We need the fixed lower jaw of a nail clipper, 200,000 a year. Measure from the axis of the post and from the jaw's flat top face.

- **Post:** 4 mm, passing up through the jaw. Its 8.5 mm head, with a 0.2 mm radius beneath, pulls up on the underside with up to 1,300 N.
- **Upper jaw:** fixed on top, from 49 mm back to the tail end. Its tail is 10.8 mm wide and rounded about a 3.6 mm hole 61 mm back. Its concave edge, radius 25 mm, chord 12 mm, middle 6.7 mm ahead, comes down to 2 mm above the top face.
- **Case:** slides along from the tail. Its channel is 14.1 mm wide, and its rails leave 2.6 mm of height as far as 46 mm back. Beyond 57 mm the room is 11.4 mm wide.

Cutting puts 250 N on the edge, in damp bathrooms.

The edge must stay sharp in the damp, so this is stainless 420, blanked and formed from strip, welded to the upper jaw, then hardened and ground as a pair. The strip is 2.3 mm thick, which leaves 0.3 mm of play under the case's rails.

The leaf is straight behind its lip, because the case slides along it. It is 13.8 mm wide, 0.15 mm clear of each wall, and keeps that width to 53 mm behind the post, past the last rail. Then it narrows to the 10.8 mm tail.

The lip turns up 42° on an inside radius of 4.6 mm, twice the thickness, and rises 2 mm to meet the other edge. Its front is ground at 80°, for a 38° wedge with a 0.05 mm land.

The post hole is 4.3 mm, close enough to keep the post upright. Its lower rim is rounded 0.5 mm and so clears the radius under the head. The lip's bend begins 2.7 mm ahead of the axis and lifts off the front of the head, which so bears on about 27.7 mm², at 47 MPa.

The model, in CadQuery:

```python
"""Lower leaf, modelled upside down: its flat top face lies on z = 0 and the lip points to -z. The post's axis is the z axis."""

from math import cos, radians, sin, sqrt, tan
import cadquery as cq

LEAF_T = 2.3  # thickness of the strip
LEAF_W, LEAF_EDGE_R, EDGE_W, EDGE_R = 13.8, 0.5, 12, 25  # the outer face is polished round along its sides
EDGE_Y, SHOULDER_Y = 6.7, 4.3  # middle of the concave edge; where the jaw reaches its full width
LOWER_NECK = -53
NECK_L = 4
NECK_R = 3
TAIL_Y, TAIL_R, TAIL_HOLE = -61, 5.4, 3.6  # the hole pilots the leaves in the welder
BEVEL, WEDGE = 80, 38  # the ground front face from the plane of the leaf, and from the lip's inner face
LIP_ANGLE, LIP_R, LIP_H = BEVEL - WEDGE, 2 * LEAF_T, 2
LAND = 0.05  # what is left of the flat that levels the lip; the edges meet on it along their whole length
JAW_GAP = 2.2
RAMP_H = 2 * LIP_H + JAW_GAP
TRIM = 2  # stock round a formed leaf
LOWER_HOLE = 4.3
EDGE_CENTRE = EDGE_Y + EDGE_R
CORNER_Y = EDGE_CENTRE - sqrt(EDGE_R**2 - (EDGE_W / 2) ** 2)


def both_sides(points):
    """A closed outline from the points of its +x side."""
    return [*points, *((-x, y) for x, y in reversed(points))]


def formed_sheet(centre):
    """A leaf before it is trimmed: inner face on z = 0, lip turned down along the arc of the edge, about that centre."""
    lip = radians(LIP_ANGLE)
    reach = LIP_R * sin(lip) + (LIP_H - LIP_R * (1 - cos(lip))) / tan(lip) + LAND
    end = TAIL_Y - TAIL_R - 2 * TRIM

    def bend(radius, angle):
        return EDGE_R + reach - radius * sin(angle), radius * cos(angle) - LIP_R

    jaw = (
        cq.Workplane("YZ", origin=(0, centre, 0))
        .moveTo(centre + TRIM, 0)
        .lineTo(EDGE_R + reach, 0)
        .threePointArc(bend(LIP_R, lip / 2), bend(LIP_R, lip))
        .line(-2 * TRIM * cos(lip), -2 * TRIM * sin(lip))
        .line(-LEAF_T * sin(lip), LEAF_T * cos(lip))
        .lineTo(*bend(LIP_R + LEAF_T, lip))
        .threePointArc(bend(LIP_R + LEAF_T, lip / 2), (EDGE_R + reach, LEAF_T))
        .lineTo(centre + TRIM, LEAF_T)
        .close()
        .revolve(360, (0, 0, 0), (0, 1, 0))
    )
    flat = cq.Workplane("XY", origin=(0, end, 0)).box(
        LEAF_W + 4 * TRIM, -end, LEAF_T, centered=(True, False, False)
    )
    return jaw.union(flat)


centre = EDGE_CENTRE
neck = LOWER_NECK
post_hole = LOWER_HOLE

plan = (
    cq.Workplane("XY", origin=(0, 0, -RAMP_H))
    .polyline(both_sides([(TAIL_R, TAIL_Y), (TAIL_R, neck - NECK_L), (LEAF_W / 2, neck), (LEAF_W / 2, SHOULDER_Y),
                          (EDGE_W / 2, CORNER_Y), (EDGE_W / 2, CORNER_Y + TRIM)]))
    .threePointArc((0, TAIL_Y - TAIL_R), (TAIL_R, TAIL_Y))
    .close()
    .extrude(2 * RAMP_H)
    .edges("|Z")
    .filter(lambda e: neck - NECK_L - 1 < e.Center().y < neck + 1)
    .fillet(NECK_R)
)

# the ground land and front face
front = EDGE_R + RAMP_H / tan(radians(BEVEL))
ground = (
    cq.Workplane("YZ", origin=(0, centre, -LIP_H))
    .polyline([(0, -RAMP_H), (front, -RAMP_H), (front, 0), (EDGE_R, 0), (front, RAMP_H), (0, RAMP_H)])
    .close()
    .revolve(360, (0, 0, 0), (0, 1, 0))
)

part = (
    formed_sheet(centre)
    .intersect(plan)
    .cut(ground)
    .cut(cq.Workplane("XY").circle(post_hole / 2).extrude(LEAF_T))
)


def on_outer_rim(edge):
    """The outer face's border behind the shoulders, without the line where the lip's bend begins."""
    bend_line = edge.geomType() == "CIRCLE" and edge.radius() > EDGE_R
    return edge.BoundingBox().zmin > LEAF_T / 2 and edge.Center().y < SHOULDER_Y and not bend_line


part = part.edges().filter(on_outer_rim).fillet(LEAF_EDGE_R)
part = part.cut(cq.Workplane("XY", origin=(0, TAIL_Y, 0)).circle(TAIL_HOLE / 2).extrude(LEAF_T))

result = part
```
